Each pole of a 660 V breaker quenches its arc between eight steel plates. Two side walls hold these plates as a unit that drops into the arc chamber. Design one wall that serves on either side.

- Plates: each has a side tab 8 mm high and 1.5 mm thick. The tabs are tilted 20°, with their upper ends towards the cover, and stand 3.75 mm apart. The rearmost is centred 19.5 mm from the chamber's floor, and all are 16.8 mm above its lower wall, measured at the mouth.
- Tab ends: spread after fitting, 2 to 2.6 mm outside the plates' edges.
- Chamber: 56.5 mm from floor to cover. It is 32.6 mm high at its mouth and 31.7 mm at the floor.
- Side room: 2.7 mm between the plates' edges and the chamber's wall.
- The plates must stay insulated from each other, beside an arc of up to 20 kA.
- Quantity: 180,000 a year, six to a breaker.

A metal wall would short the plates together, and a thermoplastic one would melt beside the arc. BMC insulates and does not melt, and moulding gives all eight slots at once.

The wall is a flat plate, 56.1 × 31.4 mm and 2 mm thick. Its length fills the chamber from floor to cover but for 0.4 mm, so it is trapped there without a fastener. At the chamber's full 56.5 mm it would have no play, and a wall moulded only 0.1 mm too long would hold the cover off its seat. The play is taken off at the cover's end, so that the slots keep their distance from the floor. Its height leaves 0.3 mm in all at the narrow end. The thickness brings its outer face to where the plates' tabs are spread.

The slots are 8.2 × 1.7 mm, 0.2 mm over the tab each way, so eight tabs can enter together. Tilted 20° at a pitch of 3.75 mm, they leave 1.8 mm of material between them (3.75 × cos 20° − 1.7).

They pass straight through and neither face has any other feature, so the same piece fits left and right and one mould serves all six places.

CAD program (CadQuery, mm):

```python
"""Chute cheek, seen from the side: x runs from the breaker's front face back to the chamber's floor at FLOOR,
y runs up from the breaker's lower end, with the chamber's lower wall at CHAMBER_Z[0], and z is the thickness."""

import cadquery as cq

FLOOR = 78.5
CHAMBER_Z = (114.2, 146.8)
CEILING = 22
END_PLAY = 0.4  # at the cover's end, so that a long moulding can't hold the cover off its seat
PLATES = 8
PLATE_PITCH = 3.75
PLATE_TILT = 20
PLATE_T = 1.5
TAB = 8
CHEEK_T = 2
PLATE_AT = [(59 - k * PLATE_PITCH, 131) for k in range(PLATES)]


low, high = CHAMBER_Z[0] + 0.6, CHAMBER_Z[1] - 0.6
slots = cq.Sketch().push(PLATE_AT).rect(PLATE_T + 0.2, TAB + 0.2, angle=PLATE_TILT)
cheek = (
    cq.Workplane("XY")
    .box(FLOOR - CEILING - END_PLAY, high - low, CHEEK_T, centered=False)
    .translate((CEILING + END_PLAY, low, 0))
    .edges("|Z")
    .fillet(1)
    .cut(cq.Workplane("XY").placeSketch(slots).extrude(CHEEK_T))
)

result = cheek
```
